- Job: hold a stepper motor behind a frame plate, in line with a pump rotor, with room for the coupling.
- Datum: the plate's rear face, on the pump axis; distances run backward.
- Plate: 8 mm thick, 24 mm bore, of which the rear 4 mm is free. M4 threads on a 47.14 mm square.
- Motor: 57 mm square face, 38.1 mm pilot 1.6 mm high, 8 mm shaft 21 mm long, holes on the same square. It weighs 1.2 kg.
- The rotor's shaft ends at 4 mm. The two shafts must not touch.
- Coupling: 18 mm diameter, from -3 to 21 mm.
- Torque 2 N m at most.
- Dry, inside the housing.
- 120 a year.

Length comes first. The motor's shaft is 21 mm long and the rotor's ends at 4 mm, so anything under 25 mm makes them meet. At 28 mm they stay 3 mm apart.

Alignment comes from two round fits. A 23.94 mm spigot, 3 mm long, enters the plate's bore, and a 38.15 mm seat takes the motor's pilot. The spigot is cut in a second clamping, located from the bore.

The wide seat runs 24 mm deep, which saves weight and clears the coupling. A 4 mm floor remains, with a 20 mm hole that leaves 1 mm round the coupling.

The body is 57 mm square like the motor, with four 4.5 mm through holes, so long screws clamp motor and spacer together. At 2 N m each screw takes only 15 N sideways. Aluminium 6061, milled, suits 120 a year.

The part in CadQuery (millimetres):

```python
"""Motor spacer."""

import cadquery as cq

CLEAR = {3: 3.4, 4: 4.5}
LEAD_IN = 0.4
PILOT_D = 24
PILOT_PLAY = 0.06
PUMP_MOTOR_W = 57
PUMP_MOTOR_HOLES = 47.14
SPACER_L, SPACER_FLOOR, SPACER_SPIGOT, SPACER_BORE, SPACER_SEAT, SPACER_R = 28, 4, 3, 20, 38.15, 5


def make_motor_spacer():
    """NEMA 23 seat at the rear, z = 0; a spigot at the front centres it on the pump's axis"""
    return (
        cq.Workplane("XY")
        .rect(PUMP_MOTOR_W, PUMP_MOTOR_W)
        .extrude(SPACER_L)
        .edges("|Z")
        .fillet(SPACER_R)
        .faces(">Z")
        .workplane()
        .circle((PILOT_D - PILOT_PLAY) / 2)
        .extrude(SPACER_SPIGOT)
        .faces(">Z")
        .edges()
        .chamfer(LEAD_IN)
        .faces(">Z")
        .workplane()
        .hole(SPACER_BORE)
        .faces("<Z")
        .workplane()
        .hole(SPACER_SEAT, SPACER_L - SPACER_FLOOR)
        .faces("<Z")
        .edges("%CIRCLE")
        .edges(cq.selectors.RadiusNthSelector(-1))
        .chamfer(LEAD_IN)
        .faces("<Z")
        .workplane()
        .rarray(PUMP_MOTOR_HOLES, PUMP_MOTOR_HOLES, 2, 2)
        .hole(CLEAR[4])
    )


result = make_motor_spacer()
```
